This terminal joins a push-on receptacle for 6.3 x 0.8 mm tabs (IEC 61210) to a regulator's circuit board, carries 5 A, and takes 80 N each time the receptacle goes on or off. Heights count from the face of the 1.6 mm board, which has two 1.7 mm holes 5 mm apart for soldering; a glass-filled nylon block stands on it, held down by resin that is cast round it 4 mm deep after soldering, with a pocket 8.5 x 2.3 mm up to 5.2 mm and above that a slot of 6.35 x 0.8 mm up to 7 mm. The terminal is pushed in from below and must stay put until it is soldered. Damp air surrounds it, and 160,000 are needed a year.

At 160,000 a year a progressive die pays, and one strip thickness, 0.8 mm, serves the whole part. Hard-rolled C260 brass conducts well and is stiff enough for the receptacle; tin keeps it solderable and slows corrosion.

The blade ends 15 mm above the board, so 8 mm is free. It has the standard's 1.7 mm detent hole 4.5 mm below the tip, and a 10° lead-in coined on both faces.

Below, the body widens to 7.8 mm. Pushed, it stands on the board; pulled, its shoulders catch under the block's roof. Barbs standing out about 0.18 mm grip the slot's ends until soldering.

Two pins of 1.2 x 0.8 mm measure 1.44 mm across corners and pass the 1.7 mm holes. Together they give 1.92 mm², so 5 A makes 2.6 A/mm², and 80 N carried by them alone makes 42 MPa.

CAD program (build123d, mm):

```python
"""Tab."""

from functools import cache
from build123d import *

LEAD_L = 3
TAB_W, TAB_T, TAB_FREE, DETENT_D, DETENT_DOWN = 6.35, 0.8, 8, 1.7, 4.5  # IEC 61210 tab 6.3 x 0.8
BEVEL, BEVEL_L = 0.18, 1  # its lead-in of 10 degrees on both faces
TAB_SHOULDER, TAB_PIN, TAB_PIN_Y, TAB_R = 7.8, 1.2, 2.5, 0.3
BARB, BARB_UP = 0.2, (0.5, 0.75, 1.7)  # how far it stands out; its root, crest and run-out above the shoulder
BASE_H = 7
BASE_ROOF = 1.8
TAB_TIP = BASE_H + TAB_FREE


def tab_outline():
    # Corners (across, up)
    pin, shoulder, tip = TAB_PIN_Y, BASE_H - BASE_ROOF, TAB_TIP
    barb = [(TAB_W / 2 + out, shoulder + up) for out, up in zip((0, BARB, 0), BARB_UP)]
    half = [(pin - TAB_PIN / 2, 0), (pin - TAB_PIN / 2, -LEAD_L), (pin + TAB_PIN / 2, -LEAD_L), (pin + TAB_PIN / 2, 0),
            (TAB_SHOULDER / 2, 0), (TAB_SHOULDER / 2, shoulder), (TAB_W / 2, shoulder), *barb, (TAB_W / 2, tip - 1), (TAB_W / 2 - 1, tip)]
    return half + [(-u, v) for u, v in reversed(half)]


@cache
def make_tab():
    with BuildPart() as tab:
        with BuildSketch(Plane.YZ) as blank:
            Polygon(*tab_outline(), align=None)
            fillet(blank.vertices(), TAB_R)
            with Locations((0, TAB_TIP - DETENT_DOWN)):
                Circle(DETENT_D / 2, mode=Mode.SUBTRACT)
        extrude(amount=TAB_T / 2, both=True)
        with BuildSketch(Plane.XZ):
            Polygon((TAB_T / 2, TAB_TIP - BEVEL_L), (TAB_T / 2, TAB_TIP), (TAB_T / 2 - BEVEL, TAB_TIP), align=None)
            mirror(about=Plane.YZ)
        extrude(amount=TAB_W, both=True, mode=Mode.SUBTRACT)
    return tab.part


result = make_tab()
```
